- Adds cooling surface to the condenser on a freezer's back, which works by natural draught.
- It crosses 13 level passes of 5.5 mm steel tube, 44 mm apart and 528 mm from first to last, and must make metal contact with each. At one side the lowest pass turns away, so the wires there meet only 12.
- Datum: the top pass. The cabinet's top sheet is 38 mm above it. Another tube runs 30 mm below the lowest pass.
- Neighbouring wires stand 5 mm apart, on both faces of the tubes.
- Air at about 25 °C rises along the wires; heat transfer is about 10 W/m²K.
- No load beyond handling. Painted together with the tubes.
- 114 in each condenser, so 228,000 a year.

At 228,000 a year the piece has to be as plain as possible: round wire, straightened and cut to length, with no bends or machining.

I use mild steel because it resistance-welds directly to the steel tubes, which gives the metal contact. Its conductivity is enough. Between two passes heat travels at most 22 mm, and for 1.6 mm wire at 10 W/m²K the fin efficiency is about 93%. Copper would gain little.

The length is 550 mm: 528 mm across the passes, 10 mm above the top one and 12 mm below the lowest. That leaves metal beyond the end welds and stays clear of the tube below.

Each wire adds π × 1.6 × 550 = 2,765 mm² of surface, so 114 of them give 0.32 m². Each weighs 8.7 g, about 1 kg for the set.

CAD program (build123d, mm):

```python
"""Condenser wire, upright. Its lower end is at z = 0, and the top pass crosses it at z = 540."""

from math import radians, tan
from build123d import *

GRID_WIRE = (1.6, 550)
X, Y, Z = Vector(1, 0, 0), Vector(0, 1, 0), Vector(0, 0, 1)


def facing(at, way):
    """A place whose z axis points the given way."""
    return Plane(at, x_dir=Y if abs(way.X) > 0.5 else X, z_dir=way).location


def rods(places, way, d, length, taper=0, mode=Mode.ADD):
    seat = (Align.CENTER, Align.CENTER, Align.MIN)
    with Locations([facing(at, way) for at in places]):
        if taper:
            Cone(d / 2, d / 2 - length * tan(radians(taper)), length, align=seat, mode=mode)
        else:
            Cylinder(d / 2, length, align=seat, mode=mode)


def make_pin(d, length):
    with BuildPart() as pin:
        rods([(0, 0, 0)], Z, d, length)
    return pin.part


result = make_pin(*GRID_WIRE)
```
